- Stays on a stand's sliding tube and marks its position, so the tube returns to the same height and facing after packing.
- The tube is 25 mm across and chromed.
- Datum: the flat top of the clamp on which this part rests. That clamp has a notch 8.2 mm wide and 4 mm deep, open to the outside, starting 15.8 mm left of the tube's axis.
- When the clamp is opened, about 80 N of drums and stand rests on this part.
- The player sets it with a drum key for 5 mm squares, and it must not loosen in the bag.
- Every millimetre of its height is lost from the stand's lowest setting.
- 3,000 a year.

A ring that closes on the tube holds anywhere along it and leaves no dents, as a screw point would. I cast it in zinc, bore it to 25.1 mm and cut a 3 mm slit through the front. An M5 screw across the slit draws it shut. The screw has a square head for a drum key, so fingers and bag straps cannot undo it, and a recess beside its boss gives the key room.

The ring is 36 mm across, which leaves walls of about 5.5 mm. Its height is 24 mm: enough to house the 11 mm screw boss and keep the ring square on the tube, at the price of 24 mm at the bottom of the range.

A tongue about 8 mm wide and 4 mm thick reaches 3.5 mm below the ring. It drops into the clamp's notch without touching the bottom, so the weight rests on the ring's face. Black powder covers the outside.

CAD program (FreeCAD, mm):

```python
"""Memory lock. A slit ring, which the key screw draws round the tube.

The origin is on the tube's axis at half the ring's height, so the clamp's top is at z = -12. Left is -X, and the front is -Y.
"""

import FreeCAD as App
import Part
from FreeCAD import Vector
from math import radians, tan

LOCK_D = 36
LOCK_H = 24
LOCK_BORE = 25.1
LOCK_BOLT_Y = -19
LOCK_ENDS = (-8, 11)
LOCK_BOSS = 11
SLIT_W = 3
CATCH_W, CATCH_T, CATCH_H, CATCH_X = 8, 4, 3.5, -16  # the lock's tongue, which drops into a notch of the clamp
DRAFT = 1
CORE_DRAFT = 2


def boss(d, start, end, draft=DRAFT):
    """A round boss, d across at start, that narrows toward end."""
    way = end - start
    return Part.makeCone(d / 2, d / 2 - way.Length * tan(radians(draft)), way.Length, start, way)


def lock_casting():
    middle = Vector(0, LOCK_BOLT_Y, 0)
    head, tip = [Vector(x, LOCK_BOLT_Y, 0) for x in LOCK_ENDS]
    half = boss(LOCK_D, Vector(0, 0, 0), Vector(0, 0, LOCK_H / 2), 1.5)
    rim = [e for e in half.Edges if e.BoundBox.ZMin > LOCK_H / 4]
    half = half.makeFillet(1.5, rim)
    lock = half.fuse(half.mirror(Vector(0, 0, 0), Vector(0, 0, 1)))
    for end in (head, tip):
        lock = lock.fuse(boss(LOCK_BOSS, middle, end, 0.5))
    catch_center = Vector(CATCH_X + 0.3 - (CATCH_T + 0.6) / 2, 0, 0)
    x, z = (CATCH_T + 0.6) / 2, (CATCH_W + 0.4) / 2
    length = LOCK_H / 2 + CATCH_H
    inset = length * tan(radians(DRAFT))
    # the wedge narrows along +Y, which is then turned down to -Z
    catch = Part.makeWedge(
        -x, 0, -z, -z + inset, -x + inset,
        x, length, z, z - inset, x - inset,
    )
    catch = catch.rotated(Vector(0, 0, 0), Vector(1, 0, 0), -90).translated(catch_center)
    return (
        lock.fuse(catch)
        .cut(boss(LOCK_BOSS + 1, Vector(-LOCK_D / 2, LOCK_BOLT_Y, 0), head, CORE_DRAFT))  # room for the key
        .cut(boss(6, head, middle, CORE_DRAFT))
    )


bore = Part.makeCylinder(LOCK_BORE / 2, 2 * LOCK_H, Vector(0, 0, -LOCK_H))
bolt_hole = Part.makeCylinder(5 / 2, LOCK_D, Vector(0, LOCK_BOLT_Y, 0), Vector(1, 0, 0))
slit = Part.makeBox(SLIT_W, LOCK_D, LOCK_H, Vector(-SLIT_W / 2, -LOCK_D, -LOCK_H / 2))

result = lock_casting().cut(bore).cut(bolt_hole).cut(slit).removeSplitter()
Part.show(result)
```
